Suction in a small floor robot comes from this wheel, pressed on a motor that gives 1.3 N·mm at 10,000 rpm; the aim is 2.7 l/s against 220 Pa. Heights are in mm from the floor. The motor's 2 mm shaft points up, turns anticlockwise seen from above and ends at z 32, above a motor cover whose top is at z 25. Air enters from above through an opening 27 across in a plate with its underside at z 37.5; from radius 19 that underside slopes down to z 34 at radius 26. The spiral housing's wall comes as near as 28 to the axis. Only filtered air passes, and 200,000 are needed yearly.

The air needs 0.0027 × 220 = 0.6 W, and the motor gives 0.0013 × 1,047 = 1.4 W, so the wheel must be about 44% efficient. That is an estimate to be tested.

Torque sets the diameter of 48 mm. It grows roughly with the fifth power, so a 52 mm wheel would ask for (52/48)⁵ = 1.5 times the rated torque.

Fourteen blades, 1.4 mm thick, curve back from the way of turning. They stand on a 1.2 mm disc, and their tops follow the sloping cover with a gap of 1 mm to limit leakage. The disc clears the motor cover by 1 mm.

The hub's bore is 1.95 mm for a press fit and closed at z 32, so the shaft's end sets the height of the wheel. Polypropylene is light, and with no shroud over the blades the wheel draws from a simple two-part mould.

The part in build123d (millimetres):

```python
"""Impeller."""

from math import cos, radians, sin, tan
from build123d import *

DRAFT = 1
THIN = 1.5  # wall of the inner covers
RIB = 1.2
MOTOR_GRIP = 0.05
MOTOR_SHAFT_D = 2
IMPELLER_D = 48
BLADES = 14
BLADE_ARC = ((13, 0), (18.5, -17), (23.2, -41))
VANE_THICK = 1.4
FAN_FACE_Z = 23.5
FAN_SHAFT_Z = 32
VOLUTE_TOP_Z = 34
INLET_Z = 39
OUTLET_D = 30
OUTLET_BEVEL = 1
GASKET_LAND = 4
ADD = Mode.ADD
CUT = Mode.SUBTRACT
HERE = (Location(),)
LAND_R = OUTLET_D / 2 + OUTLET_BEVEL + 0.5 + GASKET_LAND


def lean(high, draft=DRAFT):
    return high * tan(radians(draft))


def polar(r, angle):
    return r * cos(radians(angle)), r * sin(radians(angle))


def around(count, start=0):
    return [Rot(0, 0, start + 360 * k / count) for k in range(count)]


def outline(*corners):
    """A polygon of (x, y) corners; a third figure rounds that corner."""
    with BuildSketch() as sketch:
        with BuildLine():
            Polyline([c[:2] for c in corners], close=True)
        make_face()
        for corner in corners:
            if len(corner) > 2:
                fillet(sketch.vertices().sort_by_distance(corner[:2])[0], corner[2])
    return sketch.face()


def drafted(face, z0, z1, draft=DRAFT):
    """The face at z0 drawn to z1, narrowing by the draft on its way."""
    way = (0, 0, 1 if z1 > z0 else -1)
    solid = extrude(Pos(0, 0, z0) * face, abs(z1 - z0), dir=way, mode=Mode.PRIVATE).solid()
    walls = [f for f in solid.faces() if abs(f.normal_at().Z) < 0.5]
    return solid.draft(walls, Plane((0, 0, z0), z_dir=way), draft) if draft else solid


def put(solid, mode=ADD, at=HERE):
    add([place * solid for place in at], mode=mode)


def pad(face, z0, z1, mode=ADD, at=HERE, draft=DRAFT):
    put(drafted(face, z0, z1, draft), mode, at)


def boss(d, z0, z1, mode=ADD, at=HERE, draft=DRAFT):
    """A round pad or pocket, d across at z0."""
    put(turned((0, z0), (d / 2, z0), (d / 2 - lean(abs(z1 - z0), draft), z1), (0, z1)), mode, at)


def hole(d, z0, z1, at=HERE):
    boss(d, z0, z1, CUT, at, draft=0)


def mouth(d, z, way, at=HERE, lead=0.3):
    """The lead-in of a hole that runs from z up (1) or down (-1)."""
    boss(d + 2 * lead, z, z + way * (lead + 0.1), CUT, at, draft=45)


def turned(*corners):
    """A section of (r, z) corners revolved about z."""
    return revolve(Plane.XZ * outline(*corners), Axis.Z, mode=Mode.PRIVATE).solid()


def vane(arc):
    with BuildSketch() as sketch:
        with BuildLine():
            ThreePointArc(*[polar(*p) for p in arc])
        trace(line_width=VANE_THICK)
    return sketch.face()


DISC_Z, GUARD_Z, BLADE_GAP = FAN_FACE_Z + 2.5, INLET_Z - THIN, 1
INLET_CONE = [(LAND_R - 1.5, GUARD_Z), (LAND_R + 5.5, VOLUTE_TOP_Z)]

cone_r = INLET_CONE[-1][0]
with BuildPart() as impeller:
    # Blades that curve back from the way of turning; their tops follow the cover
    pad(vane(BLADE_ARC), DISC_Z + 0.5, GUARD_Z - BLADE_GAP, at=around(BLADES))
    put(turned(*[(r - 0.2, z - BLADE_GAP) for r, z in INLET_CONE], (cone_r, GUARD_Z)), CUT)
    boss(IMPELLER_D, DISC_Z, DISC_Z + RIB, draft=0)
    # The motor's shaft stops on the floor of the hub's bore
    boss(MOTOR_SHAFT_D + 3.2, DISC_Z + RIB, FAN_SHAFT_Z + RIB)
    hole(MOTOR_SHAFT_D - MOTOR_GRIP, DISC_Z, FAN_SHAFT_Z)
    mouth(MOTOR_SHAFT_D - MOTOR_GRIP, DISC_Z, 1)

result = impeller.part
```
